When somebody sits on a folding rollator, each seat rail comes to rest on a support behind the frame's upright. The same support holds the pivot of a guide link that keeps the frame upright while folding.

Dimensions are inward from the upright's axis, and along it from the link's pivot:
- Upright: aluminium, oval, 26 mm wide, its top leaning 13.5° to the rear, with a rounded back of 13 mm radius. The support is fixed to this back.
- Link pivot: a 6 mm shoulder screw, 24 mm inward, running front to rear and square to the upright.
- Seat rail: rests through a rubber pad, 35 mm inward. The pad's seat is 34.6 mm above the pivot. The pad has a slot 17.6 x 4.6 mm, 8 mm deep, and must grip by itself.
- Load: 700 N down on the pad, with the user sitting to one side.
- Outdoor use. 6,000 pieces a year.

Pivot and pad lie in one plane behind the upright, so a flat plate does both jobs. It is laser cut from 5 mm 5083-H111, with no bend and no tool.

The thickness comes from the pad: 5 mm in a 4.6 mm slot gives the rubber its grip, and the 18 mm wide end does the same along the slot.

The arm is 26.8 mm high where it crosses the upright. As the upright leans 13.5°, the 700 N split into 681 N along the plate and 163 N square to it, to the rear. At the upright 681 N x 35 mm = 23.8 N m acts on 5 x 26.8² / 6 = about 600 mm³, which is 40 N/mm², and 163 N x 35 mm = 5.7 N m acts on 26.8 x 5² / 6 = about 112 mm³, which is 51 N/mm². At the arm's edge they add up to 91 N/mm².

That is too much for 5052: softened by welding it yields at about 65 N/mm², and this alloy does not regain its strength by ageing. So the plate is 5083-H111, which yields at about 125 N/mm² even beside a weld, 1.4 times the 91 N/mm². It is welded with 5356 wire, which suits both this alloy and the upright's 6061.

The plate runs 7 mm past the upright's axis, so that it can be welded on both sides of the line where it touches the round back. The pivot hole is 6.2 mm, and the outer corners are rounded.

The part in build123d (millimetres):

```python
"""Link lug. X points inward from the upright's axis, Y up along it.

Y = 0 is the lower edge of the collar on the upright, 94 above the link's pivot.
w is the height from there, u the distance behind the upright's axis.
"""

import math
from build123d import *

sides = (-1, 1)
frame_y = 210
lean, collar_x, collar_z = 13.5, 149, 560
upright_deep = 34
seat_x, seat_z, seat_slope, splay = 42, 521.5, 5, 12
seat_front, seat_deep, seat_t = 325, 210, 1.5
rail_d = 22
pivot_w = -233
lug_t = 5  # 5083-H111: 5052 would yield beside the weld
lug_pin_y = 186
lug_pin_rise = 139
pad_v, pad_top = 35, 3


def sin(angle):
    return math.sin(math.radians(angle))


def cos(angle):
    return math.cos(math.radians(angle))


def tan(angle):
    return math.tan(math.radians(angle))


def at(place, x=0, y=0, z=0):
    return [round(v, 4) for v in (place * Pos(x, y, z)).position]


def post(side):
    """At the collar's lower edge: Z up the upright."""
    return Pos(collar_x, side * frame_y, collar_z) * Rot(0, lean, 0)


def rail(side):
    """At the seat's front corner: X along the rail."""
    return seat * Pos(0, side * rail_y) * Rot(0, 0, side * splay)


def rail_crossing(u):
    """Where the right rail passes u, as (y, w)."""
    a, b = (at(post(0).inverse() * rail(1), x) for x in (0, seat_deep))
    share = (u - a[0]) / (b[0] - a[0])
    return a[1] + share * (b[1] - a[1]), a[2] + share * (b[2] - a[2])


seat = Pos(seat_x, 0, seat_z) * Rot(0, seat_slope, 0)
rail_y = (seat_front - rail_d) / 2 - seat_t
lug_u = upright_deep / 2
lug_pin = {s: (s * lug_pin_y, pivot_w + lug_pin_rise) for s in sides}
pad_slope = lean - seat_slope
pad_w = rail_crossing(lug_u + lug_t / 2)[1] - rail_d / 2 / cos(pad_slope) - pad_top


def corner(before, point, after):
    """Start, middle and end of a corner (x, y, radius) of a polyline."""
    p, r = Vector(*point[:2]), point[2] if len(point) > 2 else 0
    if not r:
        return p, p, p
    a, b = (Vector(*before[:2]) - p).normalized(), (Vector(*after[:2]) - p).normalized()
    half = a.get_angle(b) / 2
    return p + a * (r / tan(half)), p + (a + b).normalized() * (r / sin(half) - r), p + b * (r / tan(half))


def outline(*points):
    """A face through corners (x, y) or (x, y, radius)."""
    if sum(a[0] * b[1] - b[0] * a[1] for a, b in zip(points, points[1:] + points[:1])) < 0:
        points = points[::-1]
    corners = [corner(points[i - 1], p, points[(i + 1) % len(points)]) for i, p in enumerate(points)]
    edges = []
    for (start, middle, end), following in zip(corners, corners[1:] + corners[:1]):
        if (end - start).length > 1e-6:
            edges.append(Edge.make_three_point_arc(start, middle, end))
        if (following[0] - end).length > 1e-6:
            edges.append(Edge.make_line(end, following[0]))
    return Face(Wire(edges))


def pad(face, z0, z1, taper=0, mode=Mode.ADD, on=Plane.XY):
    """Extrudes a face from z0 to z1, narrowing on the way by the taper."""
    face = face if face.normal_at().Z * (z1 - z0) > 0 else -face
    return extrude(on.offset(z0) * face, amount=abs(z1 - z0), taper=taper, mode=mode)


def spin(*profile, mode=Mode.ADD, on=Plane.XY):
    """Revolves corners (r, z) or (r, z, radius) about Z."""
    return revolve(on * (Plane.XZ * outline(*profile)), Axis(on.origin, on.z_dir), mode=mode)


def peg(point, d0, d1, z0, z1, mode=Mode.ADD, on=Plane.XY):
    """A round boss or hole, d0 across at z0 and d1 at z1."""
    return spin((0, z0), (d0 / 2, z0), (d1 / 2, z1), (0, z1), mode=mode, on=Plane(on.location * Pos(*point)))


def hole(point, d, z0, z1, on=Plane.XY):
    return peg(point, d, d, z0, z1, Mode.SUBTRACT, on)


pin = (frame_y - lug_pin_y, lug_pin[1][1])
with BuildPart() as part:
    pad(outline((-7, pin[1] - 12, 4), (pin[0] + 9, pin[1] - 12, 8), (pad_v + 9, pin[1] + 14, 8), (pad_v + 9, pad_w, 2.5), (pad_v - 9, pad_w, 2.5),
                (pad_v - 9, pad_w - 17, 6), (-7, pin[1] + 14, 4)), 0, lug_t)
    hole(pin, 6.2, 0, lug_t)

result = part.part
```
